The vertical spindle of a camera head turns in two bearings inside a fixed sleeve. This part closes the sleeve from below and holds the bearings up. Heights are from the sleeve's lower face. The sleeve is 62 mm outside with a 42.03 mm bore, and the lower bearing's outer ring, 42 mm across, sits 4 mm up inside it. Just below the bearing a circlip turns with the spindle and sweeps 38.6 mm. The 30 mm spindle ends 0.6 mm below the sleeve's face. A slip ring hangs underneath on a fixed 62 mm flange, with three M3 screws on a 54 mm circle that reach up into the sleeve. The head weighs 3.5 kg; on bumps count three times that, 103 N, pressing down. 40 a year.

The part must press on the outer ring only, and the circlip leaves little room to do so. A 39 mm bore clears its sweep by 0.2 mm all round. The spigot is 41.95 mm outside, to enter the sleeve, so a ring about 1.2 mm wide still bears on the bearing. It stands 4 mm high and meets the bearing as the flange meets the sleeve.

The flange is 62 mm across, like its neighbours, and 3 mm thick. That keeps the slip ring's fixed flange 2.4 mm below the turning spindle. Three 3.4 mm holes on the 54 mm circle let the slip ring's screws hold this part too, at 34 N each on a bump.

It is turned from 6061 bar, with spigot and bore running true to each other, and drilled in a jig.

The model, in CadQuery:

```python
"""Bearing retainer. z points up, and the sleeve's lower face lies at z = 375."""

import cadquery as cq

CLEAR = {3: 3.4, 4: 4.5, 5: 5.5, 6: 6.6, 8: 9, 10: 11}
SLEEVE_D = 62
SLEEVE_PCD = 54
SLEEVE_Z = 375
BEARING_LIP = 39
HEAD_BEARING = (30, 42, 7)
PAN_BEARING_Z = (379, 402)

# flange
retainer = (
    cq.Workplane("XY", origin=(0, 0, SLEEVE_Z - 3))
    .circle(SLEEVE_D / 2)
    .extrude(3)
    .faces("<Z").edges().chamfer(0.5)
    .faces(">Z").edges().chamfer(0.3)
)

# spigot that enters the bearing's seat
retainer = (
    retainer.faces(">Z").workplane(origin=(0, 0, SLEEVE_Z))
    .circle((HEAD_BEARING[1] - 0.05) / 2)
    .extrude(PAN_BEARING_Z[0] - SLEEVE_Z)
    .faces(">Z").edges().chamfer(0.3)
)

# bore
retainer = (
    retainer.faces(">Z").workplane(origin=(0, 0, PAN_BEARING_Z[0]))
    .hole(BEARING_LIP)
    .faces("<Z").edges(cq.selectors.RadiusNthSelector(0)).chamfer(0.3)
)

# ring screws
retainer = (
    retainer.copyWorkplane(cq.Workplane("XY", origin=(0, 0, SLEEVE_Z)))
    .polarArray(SLEEVE_PCD / 2, 30, 360, 3)
    .hole(CLEAR[3])
)

result = retainer
```
